A drone's folding arm is locked by one hand-turned piece, and that is your part. Measure outward along the arm from the fold's pivot.

The two nylon hinge halves overlap as half shells and form a cone together: 39 mm across at 10 mm, narrowing by 3 degrees a side. Lugs on both halves stand out beyond the cone up to 10 mm, and the inner half ends at 31 mm. The outer half carries a right-handed thread from 33.5 to 55.5 mm: crest 36, root 33.6, pitch 4, flanks at 30 degrees. That half runs on plain, 33.6 mm across, to its end at 57.5 mm, and beyond that runs a 30 mm tube.

Tight, your part must hold the cone shut against a rotor that lifts 110 N at 374 mm. Opened, it must clear the inner half and stay on the arm. Allow 2.5 mm of further travel for wear. Hands may be wet or gloved. 18,000 a year.

At the middle of the cone the rotor's moment is 110 N × 0.353 m = 39 N m, and this ring alone holds the halves together. I want metal here, since plastic would creep under a wedge that stays tight all day. It is die-cast in A380 with its grip, then cone, relief and thread are turned, because the wedge needs a true bore.

It is 56 mm long and starts at 12.5 mm, which leaves the 2.5 mm for wear before the lugs. The conical seat fills the first 20.5 mm. Behind it the thread is cut to 34 and 36.4 mm, so that there is 0.4 mm of play for nylon that swells. A turned relief ends the thread. Five turns move the sleeve 20 mm, past the inner half's end.

The nose closes to a 30.8 mm bore, which rides on the tube when the sleeve is run back. Thirty-two ribs and a raised rim, about 48 mm across, give a wet glove its grip.

The part in CadQuery (millimetres):

```python
"""Lock sleeve. x runs outward along the arm, and x = 0 is the sleeve's inner end, 12.5 mm from the fold's pivot."""

import math
import cadquery as cq

DRAFT = 0.6  # mouldings
FLANK_GAP = 0.03


class Thread:  # a moulded thread with 30 degree flanks: its two diameters, and the width of its crest
    def __init__(self, root, crest, pitch, tip, turns):
        self.root, self.crest, self.pitch, self.tip, self.turns = root, crest, pitch, tip, turns


def slope(length, angle=DRAFT):
    return length * math.tan(math.radians(angle))


TUBE_D = 30
BLOCK_END = 10
NOSE_END = 57.5
CONE_D = 39
CONE_ANGLE = 3
LOCK_THREAD, LOCK_GROOVE = Thread(33.6, 36, 4, 1, 5.5), Thread(34, 36.4, 4, 1.6, 6.5)  # with play, for the nylon swells 0.18 when wet
TAKE_UP = 2.5  # the sleeve can go so much further, which makes up for 0.26 mm of moulding error and wear on the cone
SLEEVE_X = BLOCK_END + TAKE_UP
SLEEVE_D, SLEEVE_L, SLEEVE_GRIP, SLEEVE_RIBS, SLEEVE_NOSE = 46, 56, 36, 32, (11, 42.5, 33)  # the nose's length and its two diameters


def spun_x(profile):
    """Revolves (x, radius) points about X."""
    return cq.Workplane("XY").polyline(profile).close().revolve(360, (0, 0, 0), (1, 0, 0))


def ridge(thread, z, angle=0):
    """A right-handed thread about Z, in half turns, that begins at the height z and the given angle."""
    foot = thread.root / 2 + math.copysign(0.2, thread.root - thread.crest)
    half = thread.tip / 2 + slope(abs(foot - thread.crest / 2), 30)
    section = [(foot, half), (thread.crest / 2, thread.tip / 2), (thread.crest / 2, -thread.tip / 2), (foot, -half)]
    helix = cq.Wire.makeHelix(thread.pitch, thread.pitch / 2, thread.root / 2)
    half_turn = cq.Workplane("XZ").polyline(section).close().sweep(helix, isFrenet=True).val()
    return [half_turn.moved(cq.Location((0, 0, z + k * thread.pitch / 2), (0, 0, 1), angle + 180 * k)) for k in range(round(2 * thread.turns))]


def cone(x):
    """A point on the split cone that the lock sleeve wedges shut."""
    return x, CONE_D / 2 - slope(x - BLOCK_END, CONE_ANGLE)


LOCK_THREAD_X = NOSE_END - 2 - LOCK_THREAD.pitch * LOCK_THREAD.turns
SLEEVE_THREAD, SLEEVE_RELIEF, SLEEVE_LIP_D = 22.5, (42, 48), TUBE_D + 0.8  # the thread runs from the cone's end to a relief behind the nose's lip
_MOUTH, _THROAT = cone(SLEEVE_X + 0.5)[1], cone(SLEEVE_X + SLEEVE_THREAD - 2)[1]
SLEEVE_BORE = [(0, _MOUTH + 0.5), (0.5, _MOUTH), (SLEEVE_THREAD - 2, _THROAT), (SLEEVE_THREAD, _THROAT), (SLEEVE_THREAD, LOCK_GROOVE.root / 2),
               (SLEEVE_RELIEF[1], LOCK_GROOVE.root / 2), (SLEEVE_L - 3, SLEEVE_LIP_D / 2), (SLEEVE_L, SLEEVE_LIP_D / 2)]
_BACKLASH = (LOCK_GROOVE.tip - LOCK_THREAD.tip) / 2 + slope((LOCK_GROOVE.crest - LOCK_THREAD.crest) / 2, 30) - FLANK_GAP
LOCK_GROOVE_X = LOCK_THREAD_X - SLEEVE_X - LOCK_GROOVE.pitch / 2 + _BACKLASH  # half a turn before the ridge on the hinge's outer half, on whose inner flank it bears


def sleeve_body():
    """A finely ribbed grip, and a nose that tapers down to the tube."""
    (nose, shoulder, tip), root = SLEEVE_NOSE, SLEEVE_D / 2 - 0.5
    rib = (
        cq.Workplane(obj=cq.Solid.makeCone(1.4, 1.2, SLEEVE_GRIP, cq.Vector(0, root - 0.2, 0), cq.Vector(1, -0.03, 0)))
        .intersect(cq.Workplane("YZ", origin=(1, 0, 0)).rect(60, 60).extrude(SLEEVE_GRIP + 4))
        .val()
    )
    ribs = [rib.rotate(cq.Vector(0, 0, 0), cq.Vector(1, 0, 0), 360 * k / SLEEVE_RIBS) for k in range(SLEEVE_RIBS)]
    land = cq.Workplane("YZ").moveTo(root + 0.75, 0).rect(1.5, 5).extrude(2.6, taper=DRAFT)  # land for the gate
    return (
        spun_x([(0, 0), (0, root + 1.3), (2, root + 1.25), (3, root), (SLEEVE_L - nose, shoulder / 2), (SLEEVE_L, tip / 2), (SLEEVE_L, 0)])
        .edges("%CIRCLE").edges(">>X[-2]").fillet(nose)
        .union(cq.Workplane().newObject(ribs))
        .union(land)
    )


relief = cq.Workplane("YZ", origin=(SLEEVE_RELIEF[0], 0, 0)).circle(_THROAT).extrude(SLEEVE_RELIEF[1] - SLEEVE_RELIEF[0])
along_x = cq.Location(cq.Plane.named("YZ"))
groove = [turn.moved(along_x) for turn in ridge(LOCK_GROOVE, LOCK_GROOVE_X, 180)]

result = (
    sleeve_body()
    .cut(spun_x([(0, 0), *SLEEVE_BORE, (SLEEVE_L, 0)]))
    .cut(relief)
    .cut(cq.Workplane().newObject(groove))
)
```
